On the side of a robot's wrist a toothed belt runs between two pulleys 275 mm apart, and this cover keeps fingers and falling product out of it. It closes an opening in the housing that is rounded to 106 mm radius about the wrist's axis and 90 mm about the motor's; round it runs a flat rim 16 mm wide. The rim has twelve M5 threads, 13 mm deep: from the wrist's axis they lie at -105, -30, 85, 195, 305 and 366 mm toward the motor, and 44, 110, 109, 103, 93 and 35 mm to either side. The pulleys' end screws stand 34.5 mm out from the rim. The cover gets knocks from boxes and comes off to tension the belt. 200 a year.

Cast A356 is light at the end of the arm and stiff enough for knocks. At 200 a year a sand mould with one core suits it; a pressing tool would hardly be used.

The cover is 42 mm high with a 5 mm top, so 37 mm are free inside, 2.5 more than the end screws need. Its sides lean in by about 19°, well over the draft that the sand asks, and are 5 to 6 mm thick. The outer edge is rounded by 12 mm and the inner by 7, which keeps the wall even there.

A flange 7 mm thick matches the housing's rim, with twelve 5.5 mm holes and faced spots for the screw heads. Only the joint face, the holes, their spots and the place of the gate are machined. There is no groove for a seal: the cover guards the belt, but does not keep water out.

The part in CadQuery (millimetres):

```python
"""Belt cover."""

import math
import cadquery as cq

STOCK = 3
CLEAR = {3: 3.4, 4: 4.5, 5: 5.5, 6: 6.6, 8: 9, 10: 11, 12: 13.5, 16: 17.5, 20: 22}
MOTOR_5_BACK = 274.7  # from the wrist's axis to the motor's, along x

BELT_CASE, BELT_RIM = (122, 106), 16  # radii at the wrist and at the motor
COVER_HIGH, COVER_WALL, COVER_FLANGE = 42, 5, 7
COVER_SCREWS = [(u, side * v) for side in (1, -1) for u, v in ((-105, 44), (-30, 110), (85, 109), (195, 103), (305, 93), (366, 35))]


def belt_outline(r0, r1, span, z):
    """A wire round two circles, one at the origin and one at span along x."""
    s = (r0 - r1) / span
    c = math.sqrt(1 - s * s)
    return (
        cq.Workplane("XY", origin=(0, 0, z))
        .moveTo(r0 * s, r0 * c)
        .threePointArc((-r0, 0), (r0 * s, -r0 * c))
        .lineTo(span + r1 * s, -r1 * c)
        .threePointArc((span + r1, 0), (span + r1 * s, r1 * c))
        .close()
        .val()
    )


def belt_loft(*levels):
    """A solid through belt outlines, each given as its height and its inset from the case."""
    wrist, motor = BELT_CASE
    wires = [belt_outline(wrist - less, motor - less, MOTOR_5_BACK, z) for z, less in levels]
    return cq.Workplane(obj=cq.Solid.makeLoft(wires, True))


skin = (
    belt_loft((-STOCK, 0), (COVER_FLANGE, 0.5))
    .union(belt_loft((COVER_FLANGE, BELT_RIM), (COVER_HIGH, BELT_RIM + 12)))
    .faces(">Z")
    .edges()
    .fillet(12)
)

core = (
    belt_loft((-35, BELT_RIM + 4), (-STOCK, BELT_RIM + 2), (COVER_HIGH - COVER_WALL, BELT_RIM + 16))
    .faces(">Z")
    .edges()
    .fillet(7)
)

joint_face = cq.Workplane("XY", origin=(130, 0, 0)).rect(520, 270).extrude(-(STOCK + 0.5))
cover_screws = cq.Workplane("XY").pushPoints(COVER_SCREWS).circle(CLEAR[5] / 2).extrude(COVER_FLANGE)
screw_heads = cq.Workplane("XY", origin=(0, 0, COVER_FLANGE - 1)).pushPoints(COVER_SCREWS).circle(10 / 2).extrude(3)
gate = cq.Workplane("XY", origin=(-BELT_CASE[0] - 9, 0, -0.3)).rect(22, 80).extrude(COVER_FLANGE + 1.5)

result = (
    skin.cut(core)
    .cut(joint_face)
    .cut(cover_screws)
    .cut(screw_heads)
    .cut(gate)
)
```
